Between its pulleys, the belt of a robot's flipper needs backing when a stone presses on it. Two plates 42 mm apart are joined by three 8 mm round spacers at 51.5 mm pitch, in a line parallel to the belt. Measured from that line, the tips of the belt's teeth run at 13.7 mm. A row of guide lugs reaches in to 9.7 mm and runs 0.5 to 5.5 mm from one plate. The belt's fabric-faced inside slides over the backing at 0.54 m/s, and up to 380 N may press anywhere on it. About 150 mm of the run needs support. Grit and water get in. Sixteen are needed a year, and the part should go on without screws of its own.

The belt slides on this part, so it is acetal, milled from a block. It pushes over the three spacers through 8.2 mm holes, and the plates hold it sideways with 0.2 mm of play; no screws are needed.

A skin 150 mm long and 5 mm thick lies at 13.5 mm, 0.2 mm under the teeth. Three 14 mm wide ribs carry it from the spacers. The worst load is at an end, beyond the last rib. Fillets of 8.3 mm shorten that overhang: 380 x 10 / (35.9 x 5.2² / 6) = 23 MPa.

Along one side a lane 5.9 mm wide is cut down to 6 mm above the spacer line. It clears the lugs by 3.7 mm in depth and 0.5 mm at the side. Both ends of the lane flare by 2 mm, so a lug that wanders is led in.

The model, in CadQuery:

```python
"""Flipper guide."""

import cadquery as cq

FLIPPER_WIDTH = 50
GUIDE_R = 60  # guides lie just inside the tips of the belt's teeth
PLATE = 4
FLIPPER_GAP = FLIPPER_WIDTH - 2 * PLATE
SPACER_PITCH = 51.5
SPACERS = 3
SPACER_OFFSET = 46.5
SPACER_D = 8
FLIPPER_LANE = (-FLIPPER_GAP / 2, -15)  # of the guide lugs, from the flipper's middle: between the inner plate and the pulleys
GUIDE_LENGTH, GUIDE_SKIN, GUIDE_BOSS, GUIDE_PLAY, GUIDE_REBATE, GUIDE_LEAD_IN = 150, 5, 14, 0.2, 6, 2
GUIDE_HOLES = [((k - (SPACERS - 1) / 2) * SPACER_PITCH, 0) for k in range(SPACERS)]


def guide_body():
    face = GUIDE_R - SPACER_OFFSET
    width = FLIPPER_GAP - GUIDE_PLAY
    skin = (
        cq.Workplane("XY")
        .box(GUIDE_LENGTH, GUIDE_SKIN, width)
        .edges("|Z")
        .fillet(2)
        .translate((0, face - GUIDE_SKIN / 2, 0))
    )
    bosses = cq.Workplane("XY").pushPoints(GUIDE_HOLES).circle(GUIDE_BOSS / 2).extrude(width / 2, both=True)
    webs = (
        cq.Workplane("XY")
        .pushPoints([(x, face / 2) for x, _ in GUIDE_HOLES])
        .rect(GUIDE_BOSS, face)
        .extrude(width / 2, both=True)
    )
    inner = face - GUIDE_SKIN
    reach = GUIDE_LENGTH / 2 - 3
    return (
        skin.union(webs)
        .union(bosses)
        .edges("|Z")
        .edges(cq.selectors.BoxSelector((-reach, inner - 0.01, -1), (reach, inner + 0.01, 1)))
        .fillet(inner - 0.2)
    )


# the lane of the belt's lugs, with a lead-in at each end
half = [
    (GUIDE_LENGTH / 2, FLIPPER_LANE[0]),
    (GUIDE_LENGTH / 2, FLIPPER_LANE[1] + GUIDE_LEAD_IN),
    (GUIDE_LENGTH / 2 - GUIDE_LEAD_IN, FLIPPER_LANE[1]),
]
lane = (
    cq.Workplane("XZ", origin=(0, GUIDE_REBATE, 0))
    .polyline(half + [(-x, z) for x, z in half[::-1]])
    .close()
    .extrude(-GUIDE_BOSS)
)

result = (
    guide_body()
    .faces(">Z")
    .workplane(origin=(0, 0, 0))
    .pushPoints(GUIDE_HOLES)
    .hole(SPACER_D + GUIDE_PLAY)
    .cut(lane)
)
```
